- Hinge pin of a robot finger's knuckle. The finger swings 90° on it, a few times a minute.
- Datum: outer face of the first ear, then along the axis.
- First ear: 0 to 1.5 mm, plain 2 mm hole.
- Bronze bush in the finger: 1.6 to 12.9 mm, 2 mm bore; it turns on the pin.
- Second ear: 13 to 14.5 mm, threaded M2 x 0.4.
- The next finger's ear is 6 mm away from the outer faces, and with the finger off the palm the pin must come out from the first side with a hand tool.
- Load: 220 N across the pin, shared by both ears.
- Dry indoor air, a drop of oil now and then. 1,200 a year.

The two ears take 110 N each. On the 1.96 mm shank that is 36 MPa of shear, and on the thread's core of about 1.5 mm it is 61 MPa. Heat-treated 42CrMo4 carries that easily and gives the bronze a hard surface to run on. I turn the pin from bar and blacken it.

The shank is 0.04 mm under the bush's bore, so the finger turns freely. The thread starts at 12.5 mm, half a millimetre before the second ear, and simply runs out. An undercut there would put a neck right beside the loaded plane. It ends flush with the ear at 14.5 mm.

The head is only 2.8 mm across and 0.8 mm high, well within the gap to the next finger, with a 0.4 mm slot for a screwdriver. The pin is only tightened snug, with locking compound, so it does not draw the ears together.

The part in build123d (millimetres):

```python
"""Knuckle pin."""

import math
from build123d import *

PIN_D = 2
PIN_PLAY = 0.04
PIN_THREAD = 2
RUN_OUT = 0.5
KNUCKLE_W = 11.5
SLOT_W = 0.4
SLOT_DEPTH = 0.4
KNUCKLE_HEAD_D, KNUCKLE_HEAD_H = 2.8, 0.8
BLOCK_W = 14.5
ADD = Mode.ADD
CUT = Mode.SUBTRACT


def outline(corners):
    """A face through corners (u, v) or (u, v, radius)."""
    points, turns = [Vector(c[0], c[1]) for c in corners], []
    for k, p in enumerate(points):
        a, b = (points[k - 1] - p).normalized(), (points[(k + 1) % len(points)] - p).normalized()
        radius, half = corners[k][2] if len(corners[k]) > 2 else 0, math.radians(a.get_angle(b)) / 2
        reach = radius / math.tan(half)
        turns.append((p + a * reach, p + (a + b).normalized() * (radius / math.sin(half) - radius), p + b * reach) if radius else (p, None, p))
    edges = []
    for (start, middle, end), following in zip(turns, turns[1:] + turns[:1]):
        edges += [Edge.make_three_point_arc(start, middle, end)] if middle else []
        edges += [Edge.make_line(end, following[0])] if (end - following[0]).length > 1e-6 else []
    face = Face(Wire(edges))
    return face if face.normal_at().Z > 0 else -face


def rectangle(u0, u1, v0, v1, radius=0):
    return [(u0, v0, radius), (u1, v0, radius), (u1, v1, radius), (u0, v1, radius)]


def extruded(axis, sketch, start, end, mode=ADD, at=Location()):
    """Extrudes corners or a sketch along an axis: across x it is drawn in (y, z), across y in (x, z), across z in (x, y)."""
    plane, way = {"x": (Plane.YZ, 1), "y": (Plane.XZ, -1), "z": (Plane.XY, 1)}[axis]
    faces = [outline(sketch)] if isinstance(sketch, list) else sketch.faces()
    place = at * plane.offset(way * start).location
    return extrude([f.moved(place) for f in faces], amount=way * (end - start), dir=Plane(place).z_dir, mode=mode)


def turned(profile, mode=ADD, at=Location(), solid=True):
    """Revolves (radius, z) about z; a solid profile is closed along the axis."""
    corners = [(0, profile[0][1]), *profile, (0, profile[-1][1])] if solid else profile
    corners = [c for c, before in zip(corners, corners[-1:] + corners) if c[:2] != before[:2]]
    return revolve(outline(corners).moved(at * Plane.XZ.location), Axis.Z.located(at), mode=mode)


SHANK_R = (PIN_D - PIN_PLAY) / 2
KNUCKLE_SHANK = (BLOCK_W + KNUCKLE_W) / 2 - RUN_OUT
KNUCKLE_PIN = [(KNUCKLE_HEAD_D / 2 - 0.1, -KNUCKLE_HEAD_H), (KNUCKLE_HEAD_D / 2, 0.1 - KNUCKLE_HEAD_H), (KNUCKLE_HEAD_D / 2, 0), (SHANK_R, 0), (SHANK_R, KNUCKLE_SHANK),
               (PIN_THREAD / 2, KNUCKLE_SHANK), (PIN_THREAD / 2, BLOCK_W - 0.25), (PIN_THREAD / 2 - 0.25, BLOCK_W)]

with BuildPart() as pin:
    turned(KNUCKLE_PIN)
    extruded("z", rectangle(-3, 3, -SLOT_W / 2, SLOT_W / 2), -KNUCKLE_HEAD_H, SLOT_DEPTH - KNUCKLE_HEAD_H, CUT)

result = pin.part
```
